The cross carriage of our gantry cutter needs a bracket for its drive, reaching back over the beam. One per machine.

Distances run back from the carriage plate's rear face, and heights up from the beam's top. The carriage plate is 170 mm wide, with M6 clearance holes 56 and 74 mm to each side of centre at height 26. The drive's own plate lies at height 32. Its axis is 93.5 mm back, and it has M6 slots 46 mm to each side and 22 mm before and behind. Below that plate hang a pinion and screw heads within a 55 mm square, which shifts 1.7 mm either way for mesh.

Screw heads on the beam reach height 17.8, and a cable chain begins 138 mm back. At both ends of travel the bracket meets a 15 mm rubber buffer at height 23, 108 mm back, with its side 85 mm from centre. The drive can press with 900 N.

Height is what's scarce: the drive's plate lies at 32 and screw heads reach nearly 18. A flat plate 12 mm thick with its underside at 20 clears them by 2 mm. I mill it from 6061, which keeps the carriage light.

It is 134 deep, 4 mm short of the chain, and 170 wide, so its plain ends are the faces that meet the buffers.

A window of 66 x 64 round the drive's axis lets pinion and screw heads hang through, with room for the mesh adjustment. Four M6 threads beside it take the slotted plate.

The front edge has four M6 threads, 15 deep, at 56 and 74 mm from centre. With 900 N on a buffer 108 mm back, the moment is 97 N m, and spread over these screws the outermost carries about 420 N. Placing them far out keeps that low. The window's corners have a 7 mm radius for an ordinary end mill.

CAD program (FreeCAD, mm):

```python
"""Shelf. y = 0 lies 42 behind the carriage plate's rear face, and z = 0 is the underside, 20 above the beam's top."""

import FreeCAD as App
import Part
from FreeCAD import Vector

PY = Vector(0, 1, 0)
PZ = Vector(0, 0, 1)
PITCH = {2: 0.4, 3: 0.5, 4: 0.7, 5: 0.8, 6: 1.0, 8: 1.25, 10: 1.5, 12: 1.75}
GUIDE_PAD, GUIDE_BED = (30, 4), 2  # ground strips, set flat and in one plane on a bed of levelling epoxy, since no mill here takes 3 m
GUIDE_SEAT = GUIDE_PAD[1] + GUIDE_BED
BLOCK_H = 42
X_MODULE = 1.5
X_TEETH = 20
CROSS_RACK_W = 20
CROSS_RACK_Y = 12
CARRIAGE_Y = -GUIDE_SEAT
PLATE_W = 170
PLATE_BACK = -BLOCK_H
SHELF_T = 12
SHELF_BACK = 92
SHELF_HOLES = (-74, -56, 56, 74)
X_PINION_R = X_MODULE * X_TEETH / 2
X_DRIVE_Y = CROSS_RACK_Y + CROSS_RACK_W - X_MODULE + X_PINION_R - CARRIAGE_Y
X_PLATE_HOLES = [(x, y) for x in (-46, 46) for y in (-22, 22)]


def around(size):
    return -size / 2, size / 2


def block(x, y, z):
    """A box between two x, two y and two z."""
    return Part.makeBox(abs(x[1] - x[0]), abs(y[1] - y[0]), abs(z[1] - z[0]), Vector(min(x), min(y), min(z)))


def holes(shape, d, starts, way, depth):
    return shape.cut([Part.makeCylinder(d / 2, depth, Vector(*start), way) for start in starts])


def through(shape, d, points, thickness):
    """Holes through a plate that lies on z = 0."""
    return holes(shape, d, [(x, y, 0) for x, y in points], PZ, thickness)


def drilled(shape, d, starts, way, depth):
    """Blind holes that end in the drill's point."""
    shape = holes(shape, d, starts, way, depth)
    return shape.cut([Part.makeCone(d / 2, 0, 0.3 * d, Vector(*start) + way * depth, way) for start in starts])


def tapped(shape, m, starts, way, depth):
    """Blind threads; the core hole goes two pitches deeper."""
    shape = holes(shape, m, starts, way, depth)
    return drilled(shape, round(m - PITCH[m] + 0.01, 1), starts, way, depth + 2 * PITCH[m])


def panel(x, y, z, radius):
    """A block with rounded upright edges."""
    box = block(x, y, z)
    upright = [e for e in box.Edges if e.BoundBox.ZLength > abs(z[1] - z[0]) / 2]
    return box.makeFillet(radius, upright)


shelf = block(around(PLATE_W), (PLATE_BACK, SHELF_BACK), (0, SHELF_T))
shelf = shelf.cut(panel((-33, 33), (X_DRIVE_Y - 32, X_DRIVE_Y + 32), (0, SHELF_T), 7))
shelf = through(shelf, 6, [(x, X_DRIVE_Y + y) for x, y in X_PLATE_HOLES], SHELF_T)
shelf = tapped(shelf, 6, [(x, PLATE_BACK, SHELF_T / 2) for x in SHELF_HOLES], PY, 15)

result = shelf.removeSplitter()
Part.show(result)
```
